Job: close the right edge of a sprayer's deck and hold the tank's side stops.

Datum is the deck's rear edge and top face. Six cross tubes, 40 × 40 mm, end against the rail's inner face. Their centres are 20, 380, 590, 850, 1,120 and 1,380 mm forward, and their tops are level with the datum. A 1.5 mm tank floor lies on top. Two stops, each 100 mm wide, are fixed to the outer face at 700 and 1,270 mm. The tank leans on them 58 mm above the deck. At the rear a 30 × 30 mm post stands over the joint with the first tube. A ribbed plastic plug is pushed into each end of the rail.

With a full tank and half of gravity sideways, each stop pushes outward with 0.8 kN. Chemicals drip on it all season. We need 30 a year.

Each stop pushes above the rail, so the rail is twisted as well as bent, and that calls for a closed section. I use 40 × 40 × 2 box tube in S235, as high as the cross tubes, so the floor lies flat over both.

The stop at 700 mm sits between tubes 260 mm apart. Bending there is 0.8 kN × 110 × 150 / 260 = 51 N m. On a section modulus of 3,470 mm³ that is 15 MPa. The push acts 78 mm above the tube's middle, which makes 62 N m of twist and about 11 MPa of shear. Even with jolts the 2 mm wall is lightly loaded.

The length is 1,400 mm, flush with the outer sides of the first and last tubes. Tubes, floor and stops are welded on, so the rail has no holes: one saw cut at each end. It is powder-coated with the frame. The powder hardly reaches the inside, so the plugs go in afterwards to keep the drips out.

CAD program (build123d, mm):

```python
"""Right side rail. y runs forward, z up; the origin is the tube's middle, 700 forward of the deck's rear edge and 20 below its top face."""

from build123d import *

RIGHT = (1, 0, 0)
FRONT = (0, 1, 0)
UP = (0, 0, 1)
BASE = (Align.CENTER, Align.CENTER, Align.MIN)
DECK = (40, 40, 2)
DECK_L = 1400


def at(x, y, z, up=UP, along=None):
    """A place whose z axis points along up."""
    along = along or (FRONT if abs(up[0]) > 0.9 else RIGHT)
    return Plane((x, y, z), along, up).location


def rod(d, start, end, place=Location(), mode=Mode.ADD):
    with Locations(place * Pos(0, 0, min(start, end))):
        Cylinder(d / 2, abs(end - start), align=BASE, mode=mode)


def bore(d, start, end, place=Location()):
    rod(d, start, end, place, Mode.SUBTRACT)


axis = "Y"
section = DECK
length = DECK_L
drilled = ()

width, height, wall = section
plane = {"X": Plane.YZ, "Y": Plane.XZ, "Z": Plane.XY}[axis]
with BuildPart() as tube:
    with BuildSketch(plane):
        RectangleRounded(width, height, 2 * wall)
        RectangleRounded(width - 2 * wall, height - 2 * wall, wall, mode=Mode.SUBTRACT)
    extrude(amount=length / 2, both=True)
    for point, normal, d, depth in drilled:
        bore(d, -depth, 0, at(*point, normal))

result = tube.part
```
